A palletizer's lift is driven by a vertical ball screw, and this part passes the push of the screw's nut to the lift's carriage, a steel plate 316 mm wide whose flat face stands 87.5 mm from the screw's axis. The nut hangs below the part by a flange 62 mm across, with six 6.6 mm holes on a 51 mm circle at 45, 90 and 135 degrees from the direction of the carriage, and opposite; the screw is 25 mm thick and must be able to leave sideways, away from the carriage, while the part stays in place. The push reaches 7 kN either way, the flange's seat must be square to the screw, posts leave 209 mm of width, and 120 are needed a year.

The carriage is steel and the part never has to come off it, so I cut it from S235 plate and weld it on. Welding pulls the plate, so the underside, where the nut's flange bears, is faced afterwards, from 19 down to 18 mm.

The worst bending is at the carriage, where the bracket is 140 mm wide: 7000 x 87.5 / (140 x 18² / 6) = 81 MPa, against 225 for S235 of this thickness. Less moment acts further out, so it tapers to 90 mm at the free end.

A 26 mm slot runs from the screw's axis out through that end. It lets the 25 mm screw leave sideways with 0.5 mm on each side. The six M6 threads lie beside the slot, the nearest with 2 mm of metal left. They go right through, so they can be cut in the same set-up as the facing.

The part in build123d (millimetres):

```python
"""Nut bracket. Rests on the nut's flange with its underside, which is faced after welding."""

import math
from build123d import *

PLATE_13 = 12.7
PLATE_16 = 15.88
AXIS_X = 865
COLUMN = 203.2
CARRIAGE_T = PLATE_13
CARRIAGE_X = AXIS_X - COLUMN / 2 - CARRIAGE_T  # seats milled in the carriage for the lift's guides
CARRIAGE_FACE, FACED = CARRIAGE_X + CARRIAGE_T - PLATE_16, 18  # the carriage's flat face, between those seats; the bracket's thickness once faced
SCREW_X = 660


def ring(circle, count, start=0):
    return [(circle / 2 * math.cos(a), circle / 2 * math.sin(a)) for a in (math.radians(start + 360 * k / count) for k in range(count))]


LOW = (Align.CENTER, Align.CENTER, Align.MIN)


def section(points, plane=Plane.XZ):
    """A closed outline through (u, v) or (u, v, corner radius)."""
    with BuildSketch() as sketch:
        Polygon(*[p[:2] for p in points], align=None)
        for p in points:
            if len(p) > 2:
                fillet(sketch.vertices().sort_by_distance(p[:2])[0], p[2])
    face = sketch.face()
    return plane * (face if face.normal_at().Z > 0 else -face)


def block(x, y, z, mode=Mode.ADD):
    """A box between two values on each axis."""
    with Locations((sum(x) / 2, sum(y) / 2, sum(z) / 2)):
        Box(abs(x[1] - x[0]), abs(y[1] - y[0]), abs(z[1] - z[0]), mode=mode)


def rounds(points, d, z0, z1, plane=Plane.XY, mode=Mode.ADD):
    """Cylinders at points of a plane, from z0 to z1 along its normal."""
    with Locations(*[plane.location * Pos(u, v, min(z0, z1)) for u, v in points]):
        Cylinder(d / 2, abs(z1 - z0), align=LOW, mode=mode)


def holes(points, d, z0, z1, plane=Plane.XY):
    rounds(points, d, z0, z1, plane, Mode.SUBTRACT)


CENTRE = [(0, 0)]
SCREW_SLOT = 26
NUT_BOLTS = [p for start in (45, 90, 135) for p in ring(51, 2, start)]  # DIN 69051
t = FACED

reach = CARRIAGE_FACE - SCREW_X
with BuildPart() as bracket:
    extrude(section([(-42, -45, 20), (reach, -70), (reach, 70), (-42, 45, 20)], Plane.XY.offset(FACED - t)), t)
    holes(CENTRE, SCREW_SLOT, FACED - t, FACED)
    block((-42, 0), (-SCREW_SLOT / 2, SCREW_SLOT / 2), (FACED - t, FACED), Mode.SUBTRACT)
    holes(NUT_BOLTS, 6, FACED - t, FACED)

result = bracket.part
```
